A 5 kg electric motor hangs on the end of a worm gearbox by this part, which also carries the worm's front bearing. All depths are from the motor's face.

- Motor: face 120 mm across, 80 mm spigot 3 mm high, four M6 threads on 100 mm at 45 degrees. The bolts go in from the gearbox's side.
- Gearbox housing: joint face at 13 mm, with a 37 mm bore 4.3 mm deep. Four M4 screws come through it on 48 mm, at 32 and 96 degrees either side of the top, and reach 6 mm past the joint.
- Worm bearing: 20 x 32 x 7 mm, from 10 to 17 mm deep. It carries about 320 N across the shaft and must be free to shift by 0.1 mm as the case warms.
- Shaft seal: 18 x 26 x 4 mm, air side at 4.5 mm.
- The joint holds oil at up to 0.5 bar.
- Yearly need: 40,000.

Everything here lies along one axis, so a two-part die makes it in A380, and a lathe finishes the seats on both sides.

The disc is 7 mm thick. The 3.5 mm recess for the motor's spigot leaves 3.5 mm of floor, and pockets of the same depth in the back of the outer band keep the wall even. Four notches give the bolt heads flat seats with 4.5 mm of metal under them. Six ribs tie the disc to the middle.

The bearing sits partly inside the 37 mm spigot, so the bore that locates the flange also locates the worm. Its seat is 0.5 mm deeper than the bearing, which leaves it free to shift. A thin ledge separates it from the seal and stops the seal at its depth.

For the joint I cut a groove 1.15 mm deep for a 1.5 mm O-ring, a squeeze of 23%. The M4 threads are blind and lie outside it.

CAD program (build123d, mm):

```python
"""Motor flange. The motor's face lies at z = -47, depth runs toward +Z, and +X is the top."""

from math import cos, radians, sin, tan
from build123d import *

FRONT_BEARING = (20, 32, 7, 23.8)
IN_SEAL = (18, 26, 4)
O_RING, CORD, GLAND_W, GLAND_DEPTH = 38, 1.5, 2, 1.15
SCREW = 4
SCREW_L = 12
SCREW_PITCH = 0.7
TAP_RUN_OUT, SEAL_LEDGE = 1.1, 1.2
SLIP = 0.03
STOCK, DRAFT, FILLET, BLEND, EDGE = 0.5, 2, 1, 0.6, 0.4
LEAD_IN = EDGE / tan(radians(30))
MOTOR_FACE = -47
NOSE = -34
NOSE_BACK = -28
NOSE_D = 45
NOSE_BORE = 37
SPIGOT_L = 4
CORNERS = (45, 135, 225, 315)  # the motor's bolts, in degrees
EAR_CIRCLE, EARS = 48, (-96, -32, 32, 96)  # degrees from the top
NOSE_THREAD = SCREW_L - NOSE_BACK + NOSE
DISC_D, DISC_T, MOTOR_CIRCLE, MOTOR_HOLE, RECESS_D, RECESS_DEPTH = 120, 7, 100, 7, 80, 3.5
NOTCH_W, NOTCH_DEPTH, IN_SEAL_FACE = 14, 2.5, MOTOR_FACE + 4.5
DISC_BACK, FRONT_SEAT = MOTOR_FACE + DISC_T, NOSE + SPIGOT_L - FRONT_BEARING[2]
WALL, RIB_T, RIB_N, POCKET_ANGLE, SCREW_BOSS_D, PIN_D, FLOAT = 3, 2.5, 6, 44, 9, 3, 0.5


def polar(circle, angles):
    return [(circle / 2 * cos(radians(a)), circle / 2 * sin(radians(a))) for a in angles]


def turned(*points):
    """A solid about Z from (radius, z) corners; a third number rounds that corner."""
    with BuildPart() as part:
        with BuildSketch(Plane.XZ) as section:
            with BuildLine():
                Polyline([p[:2] for p in points], close=True)
            make_face()
            for r, z, radius in (p for p in points if len(p) > 2):
                fillet(section.vertices().sort_by_distance((r, z))[0], radius)
        revolve(axis=Axis.Z)
    return part.part


def core(*points):
    """The same, filled to the axis."""
    return turned((0, points[0][1]), *points, (0, points[-1][1]))


def level(part, z):
    """The flat faces at height z."""
    return part.faces().filter_by(Plane.XY).filter_by_position(Axis.Z, z - 0.01, z + 0.01)


def tapped_hole(thread):
    """M4, blind and flat-bottomed, down from z = 0, for a screw that goes in so far."""
    drill, tapped = (SCREW - SCREW_PITCH) / 2, thread + TAP_RUN_OUT
    return core((SCREW / 2, 0), (SCREW / 2, -tapped), (drill, -tapped), (drill, -tapped - TAP_RUN_OUT))


def mouth(d, z, way):
    """The 30 degree lead-in of a bore that runs from z in the direction way."""
    return [(d / 2 + EDGE, z), (d / 2, z + way * LEAD_IN)]


def spigot(d, z, tip):
    """A spigot from its tip back to the joint face at z."""
    r = (d - SLIP) / 2
    return [(r - EDGE, tip), (r, tip - EDGE if tip > z else tip + EDGE), (r, z)]


def seal_seat(seal, z, face, way):
    """A bore from z to the ledge that stops the seal with its air side at face."""
    _, d, width = seal
    return [*mouth(d, z, way), (d / 2, face + way * width), (d / 2 - SEAL_LEDGE, face + way * width)]


IN_SEAL_SEAT = seal_seat(IN_SEAL, MOTOR_FACE + RECESS_DEPTH, IN_SEAL_FACE, 1)
IN_LEDGE = IN_SEAL_SEAT[-1]
MOTOR_BORE = [*mouth(FRONT_BEARING[1], NOSE + SPIGOT_L, -1), (FRONT_BEARING[1] / 2, FRONT_SEAT - FLOAT), (IN_LEDGE[0], FRONT_SEAT - FLOAT)]
MOTOR_RECESS = [*mouth(RECESS_D, MOTOR_FACE, 1), (RECESS_D / 2, MOTOR_FACE + RECESS_DEPTH), *IN_SEAL_SEAT]


def cast_motor_flange():
    face, floor, tip, r = MOTOR_FACE - STOCK, MOTOR_FACE + RECESS_DEPTH - STOCK, NOSE + SPIGOT_L + STOCK, DISC_D / 2
    seal, seat = IN_SEAL[1] / 2 - EDGE, FRONT_BEARING[1] / 2 - EDGE
    pad, shoulder, ledge, step = NOSE + STOCK, FRONT_SEAT - FLOAT + STOCK, IN_LEDGE[0] - EDGE, IN_LEDGE[1] - STOCK
    with BuildPart() as part:
        add(turned((seal, floor), (RECESS_D / 2 - EDGE - 0.2, floor, FILLET), (RECESS_D / 2 - EDGE, face), (r + STOCK, face), (r + STOCK / 2, DISC_BACK),
                   (NOSE_D / 2 + 0.2, DISC_BACK), (NOSE_D / 2, pad), (NOSE_BORE / 2 + STOCK, pad, FILLET), (NOSE_BORE / 2 + 0.3, tip), (seat, tip),
                   (seat - EDGE, shoulder, FILLET), (ledge, shoulder), (ledge - 0.2, step), (seal - 0.2, step, BLEND)))
        with BuildSketch(Plane.XY.offset(DISC_BACK)):  # bosses for the housing's screws
            with Locations(*polar(EAR_CIRCLE, EARS)):
                Circle(SCREW_BOSS_D / 2)
        extrude(amount=pad - DISC_BACK, taper=DRAFT)
        with Locations(*polar(EAR_CIRCLE, EARS)):
            add(core((PIN_D / 2, pad), (PIN_D / 2 - 0.25, DISC_BACK - 1)), mode=Mode.SUBTRACT)
        with BuildPart():  # ribs
            with BuildSketch(Plane.XY.offset(DISC_BACK)):
                with PolarLocations(NOSE_BORE / 2 + 1, RIB_N):
                    Rectangle(RECESS_D / 3, RIB_T, align=(Align.MIN, Align.CENTER))
            extrude(amount=NOSE - DISC_BACK, taper=DRAFT)
            add(core((RECESS_D / 2 + 1, DISC_BACK), (RECESS_D / 2, DISC_BACK + 1.5), (NOSE_BORE / 2, NOSE - 1)), mode=Mode.INTERSECT)
        fillet(level(part, DISC_BACK)[0].inner_wires().edges(), BLEND)
        with BuildPart(mode=Mode.SUBTRACT) as notches:  # for the heads of the motor's bolts
            with BuildSketch(Plane.XY.offset(DISC_BACK)):
                for x, y in polar(MOTOR_CIRCLE, CORNERS):
                    SlotCenterPoint((x, 2 * y), (x, y), NOTCH_W)
            extrude(amount=-NOTCH_DEPTH, taper=2 * DRAFT)
            fillet(level(notches, DISC_BACK - NOTCH_DEPTH).edges(), BLEND)
        with BuildSketch(Plane.XY.offset(DISC_BACK)):  # pockets that keep the wall even
            with BuildLine():
                arc = CenterArc((0, 0), MOTOR_CIRCLE / 2, -POCKET_ANGLE / 2, POCKET_ANGLE)
            with PolarLocations(0, 4):
                SlotArc(arc, r - RECESS_D / 2 - 2 * WALL)
        extrude(amount=-RECESS_DEPTH, taper=2 * DRAFT, mode=Mode.SUBTRACT)
        fillet(level(part, DISC_BACK - RECESS_DEPTH).edges(), FILLET)
    return part.part


def make_ring(bore, outside, width):
    return turned((bore / 2, 0), (outside / 2, 0), (outside / 2, width), (bore / 2, width))


r = DISC_D / 2
with BuildPart() as part:
    add(cast_motor_flange())
    add(turned(*MOTOR_RECESS, *MOTOR_BORE[::-1], *spigot(NOSE_BORE, NOSE, NOSE + SPIGOT_L), (r, NOSE), (r, MOTOR_FACE + EDGE), (r - EDGE, MOTOR_FACE)), mode=Mode.INTERSECT)
    add(Pos(Z=NOSE - GLAND_DEPTH) * make_ring(O_RING + CORD - GLAND_W, O_RING + CORD + GLAND_W, GLAND_DEPTH), mode=Mode.SUBTRACT)
    with Locations((0, 0, DISC_BACK)), Locations(*polar(MOTOR_CIRCLE, CORNERS)):
        Hole(MOTOR_HOLE / 2)
    with Locations((0, 0, NOSE)), Locations(*polar(EAR_CIRCLE, EARS)):
        add(tapped_hole(NOSE_THREAD), mode=Mode.SUBTRACT)

result = part.part
```
